A foot pedal sets a lathe's speed; this is its lower half, on the floor. Datum: z = 0 at the underside, x = 0 below the pivot, toe at +x.

- The tread rocks on a 5 mm pin along y at z = 30, held by clips 72.2 apart, from 6 degrees heel-down to 10 degrees toe-down, and must stop there. It spans x = -51 to 108 and y = ±39; its flat underside is 8 above the pivot.
- Two springs, 19 outside and 15 inside, stand at x = -30 and 44 with their feet at z = 6. M5 shoulder screws, seated at z = 10, hold each compressed with 73 N.
- The foot presses with 80 N at x = 70, or anywhere on the tread. The pedal must not tip.
- A sensor board lies at z = 9 on 2.2 mm screws at x = 68, y = -8.5 and 20.
- A 7 mm push button and a cable bush need 7.2 mm holes in walls 4 thick.
- Four rubber feet, 10 across.
- 40 a year.

An open box does most of this in one piece: its walls carry the pin and stop the tread, and its floor holds the springs. It prints on its floor in PETG.

The side walls' tops slope to match the tread's underside at 10 degrees toe-down and 6 degrees heel-down. The tread lands along the walls, so a heavy foot is stopped there and not by the springs or the board.

The floor is 6 mm thick and spreads into a sole from x = -62 to 120. The rubber feet then stand at x = -56 and 114, beyond both ends of the tread, and no press on the tread can tip it.

Pegs 14.4 across and 4 high centre the springs. Each has an M5 insert, 8 long, for the screw that holds 73 N all the time. Two posts, 3 mm high, carry the board. The button's hole is in one side wall and the cable's in the heel wall.

The part in OpenSCAD (millimetres):

```openscad
// Pedal base. The walls' sloping tops are the tread's stops.

$fn = 96;
eps = 0.01;

PILOT_22 = 1.7;
INSERT_M5 = [6, 8];
PEDAL_X = [-48, 105];
PEDAL_HALF = 36;
PEDAL_WALL = 4;
PEDAL_FLOOR = 6;
SOLE_X = [-62, 120];
SOLE_HALF = 45;
PEDAL_PIVOT_H = 30;
TREAD_RISE = 8;
PEDAL_RANGE = [-6, 10];
PEDAL_PIN_D = 5;
PEDAL_SPRING_X = [-30, 44];
SPRING_PEG = [14.4, 4];
HALL_X = 68;
HALL_HOLES = [[0, -8.5], [0, 20]];
HALL_POST = 3;
BUTTON_AT = [22, 15];
GLAND_AT = [20, 13];
PEDAL_HOLE = 7.2;

x0 = PEDAL_X[0];
x1 = PEDAL_X[1];
heel = PEDAL_RANGE[0];
toe = PEDAL_RANGE[1];
wall = PEDAL_WALL;
ridge_r = 30;

function tread_underside(x, angle) =
    PEDAL_PIVOT_H + TREAD_RISE / cos(angle) - x * tan(angle);

module rounded_rect(length, width, r) {
    offset(r) square([length - 2 * r, width - 2 * r], center = true);
}

// Both slopes are tangent to a circle of TREAD_RISE about the pivot,
// so the ridge's arc is centred on their bisector.
module side() {
    middle = (heel + toe) / 2;
    drop = (ridge_r - TREAD_RISE) / cos((toe - heel) / 2);
    centre = [-drop * sin(middle), PEDAL_PIVOT_H - drop * cos(middle)];
    polygon(concat(
        [[x0, 0], [x1, 0], [x1, tread_underside(x1, toe)]],
        [for (a = [toe : -1 : heel]) centre + ridge_r * [sin(a), cos(a)]],
        [[x0, tread_underside(x0, heel)]]
    ));
}

module shell() {
    difference() {
        union() {
            intersection() {
                rotate([90, 0, 0])
                    linear_extrude(2 * PEDAL_HALF + 2, center = true) side();
                translate([(x0 + x1) / 2, 0, -1])
                    linear_extrude(PEDAL_PIVOT_H + TREAD_RISE + 2)
                        rounded_rect(x1 - x0, 2 * PEDAL_HALF, 5);
            }
            translate([(SOLE_X[0] + SOLE_X[1]) / 2, 0, 0])
                linear_extrude(PEDAL_FLOOR)
                    rounded_rect(SOLE_X[1] - SOLE_X[0], 2 * SOLE_HALF, 8);
        }
        translate([(x0 + x1) / 2, 0, PEDAL_FLOOR])
            linear_extrude(PEDAL_PIVOT_H + TREAD_RISE)
                rounded_rect(x1 - x0 - 2 * wall, 2 * (PEDAL_HALF - wall), 2);
    }
}

difference() {
    union() {
        shell();
        for (x = PEDAL_SPRING_X)
            translate([x, 0, PEDAL_FLOOR])
                cylinder(h = SPRING_PEG[1], r1 = SPRING_PEG[0] / 2, r2 = SPRING_PEG[0] / 2 - 0.5);
        for (p = HALL_HOLES)
            translate([HALL_X + p[0], p[1], PEDAL_FLOOR - eps])
                cylinder(h = HALL_POST + eps, r = 2.75);
    }

    for (x = PEDAL_SPRING_X) translate([x, 0, 0]) {
        translate([0, 0, -eps])
            cylinder(h = PEDAL_FLOOR + SPRING_PEG[1] + 2 * eps, r = 2.65);
        translate([0, 0, PEDAL_FLOOR + SPRING_PEG[1] - INSERT_M5[1]])
            cylinder(h = INSERT_M5[1] + eps, d = INSERT_M5[0]);
    }

    for (p = HALL_HOLES)
        translate([HALL_X + p[0], p[1], 2])
            cylinder(h = HALL_POST + PEDAL_FLOOR - 2 + eps, d = PILOT_22);

    translate([0, 0, PEDAL_PIVOT_H])
        rotate([90, 0, 0])
            cylinder(h = 2 * PEDAL_HALF + 2 * eps, r = PEDAL_PIN_D / 2 + 0.1, center = true);

    // arming button and cable gland
    translate([BUTTON_AT[0], -PEDAL_HALF - eps, BUTTON_AT[1]])
        rotate([-90, 0, 0])
            cylinder(h = wall + 2 * eps, d = PEDAL_HOLE);
    translate([x0 - eps, GLAND_AT[0], GLAND_AT[1]])
        rotate([0, 90, 0])
            cylinder(h = wall + 2 * eps, d = PEDAL_HOLE);
}
```
